On a server's GPU cold plate, this fitting turns coolant between a level hose and a port in the plate's flat copper top; 160,000 are needed a year, each passing 1.3 l/min of water-glycol at 6.9 bar, bearing three times that, with no seal that can age. Take the port's axis as x = y = 0 and the plate's top as z = 0: the port is a 9.1 mm hole with at least 2 mm of wall depth, and the corrugated stainless hose (plain cuff 8.0 outside, 7 bore) runs along y at z = 12 and ends at y = 15. A raised block on the plate has its side at x = 7, and the fitting must pass it.

With no ageing seal allowed, both joints are brazed, and copper matches the plate's expansion in the furnace. The elbow is forged lying on its side, with 3° draft from its middle plane, which saves cutting most of the shape from solid. Only the foot and the hose end are then machined.

The 9 mm spigot, 2 long, leaves a 0.05 braze gap all round in the port. A 6 mm bore rises from it and meets a 5.5 mm bore at z = 12. At 1.3 l/min the smaller one runs at 0.9 m/s.

The hose socket is 8.1 wide and 6 deep, and its 1.3 mm shoulder stops the cuff at y = 15. The 13 mm block round it leaves about 2.4 of wall, and its side at x = 6.5 clears the neighbour by 0.5. The upright is 12 mm round, with 3 mm of wall.

CAD program (FreeCAD, mm):

```python
"""GPU elbow."""

import math

import FreeCAD as App
import Part
from FreeCAD import Vector

DRAFT = 3
FORGE_STOCK = 1
BRAZE_GAP = 0.05
ELBOW_D, ELBOW_H, ELBOW_AXIS, ELBOW_BLOCK, ELBOW_REACH = 12, 16.5, 12, 13, (7, 21)
ELBOW_SPIGOT, ELBOW_BORE = (9, 2), 6
GPU_HOSE = (8, 8.7, 7)
SOCKET_L = 6


def turned(profile):
    """A solid of revolution about z, from (radius, z)."""
    points = [Vector(r, 0, z) for r, z in profile]
    face = Part.Face(Part.makePolygon(points + points[:1]))
    return face.revolve(Vector(0, 0, 0), Vector(0, 0, 1), 360)


def drilled(d, z0, z1):
    """A blind hole from z0 to z1, and the drill's point beyond."""
    return turned([(0, z0), (d / 2, z0), (d / 2, z1), (0, z1 + math.copysign(0.3 * d, z1 - z0))])


def rectangle(x, length, height, radius):
    """A wire square to x, centred on the x axis, with its corners rounded if radius > 0."""
    y, z, r = length / 2, height / 2, radius
    m = r * (1 - math.sqrt(0.5))
    corners = [
        [(y - r, -z), (y - m, m - z), (y, r - z)],
        [(y, z - r), (y - m, z - m), (y - r, z)],
        [(r - y, z), (m - y, z - m), (-y, z - r)],
        [(-y, r - z), (m - y, m - z), (r - y, -z)],
    ]
    corners = [[Vector(x, *p) for p in corner] for corner in corners]
    if radius == 0:
        return Part.makePolygon([corner[0] for corner in corners] + [corners[0][0]])
    edges = []
    for corner, following in zip(corners, corners[1:] + corners[:1]):
        edges.append(Part.Arc(*corner).toShape())
        edges.append(Part.LineSegment(corner[2], following[0]).toShape())
    return Part.Wire(edges)


def drafted(length, height, depth, centre, radius=0):
    """A block that narrows by the draft over depth to either side of its parting plane."""
    inset = depth * math.tan(math.radians(DRAFT))
    end_radius = radius - inset if radius else 0
    sections = [
        rectangle(-depth, length - 2 * inset, height - 2 * inset, end_radius),
        rectangle(0, length, height, radius),
        rectangle(depth, length - 2 * inset, height - 2 * inset, end_radius),
    ]
    block = Part.makeLoft(sections, True, True)
    block.translate(centre)
    return block


def elbow_blank(stock):
    """Forged lying on its side, with stock on the hose end."""
    r, crown = ELBOW_D / 2, ELBOW_D / 2 * math.tan(math.radians(DRAFT))
    low, (step, end) = ELBOW_AXIS - ELBOW_BLOCK / 2, ELBOW_REACH
    barrel = turned([(0, 0), (r, 0), (r, ELBOW_H), (0, ELBOW_H + crown)])
    rim = [e for e in barrel.Edges if all(abs(v.Z - ELBOW_H) < 1e-6 for v in e.Vertexes)]
    barrel = barrel.makeFillet(2, rim)
    neck = drafted(
        step + 2,
        ELBOW_H - low - 1,
        (ELBOW_D - 1) / 2,
        Vector(0, step / 2 + 1, (ELBOW_H + low + 1) / 2),
    )
    block = drafted(
        end + stock - step,
        ELBOW_BLOCK,
        ELBOW_BLOCK / 2,
        Vector(0, (step + end + stock) / 2, ELBOW_AXIS),
        1.2,
    )
    return barrel.fuse(neck).fuse(block)


hose_end = Part.makeBox(
    2 * ELBOW_BLOCK,
    2 * FORGE_STOCK,
    2 * ELBOW_BLOCK,
    Vector(-ELBOW_BLOCK, ELBOW_REACH[1], ELBOW_AXIS - ELBOW_BLOCK),
)
spigot = Part.makeCylinder(ELBOW_SPIGOT[0] / 2, ELBOW_SPIGOT[1], Vector(0, 0, -ELBOW_SPIGOT[1]))
cross_bore = Part.makeCylinder(
    (ELBOW_BORE - 0.5) / 2, ELBOW_REACH[1], Vector(0, 0, ELBOW_AXIS), Vector(0, 1, 0)
)
socket = Part.makeCylinder(
    GPU_HOSE[0] / 2 + BRAZE_GAP,
    SOCKET_L,
    Vector(0, ELBOW_REACH[1] - SOCKET_L, ELBOW_AXIS),
    Vector(0, 1, 0),
)

elbow = (
    elbow_blank(FORGE_STOCK)
    .cut(hose_end)
    .fuse(spigot)
    .cut(drilled(ELBOW_BORE, -ELBOW_SPIGOT[1], ELBOW_AXIS + 1))
    .cut(cross_bore)
    .cut(socket)
    .removeSplitter()
)

result = elbow
Part.show(result)
```
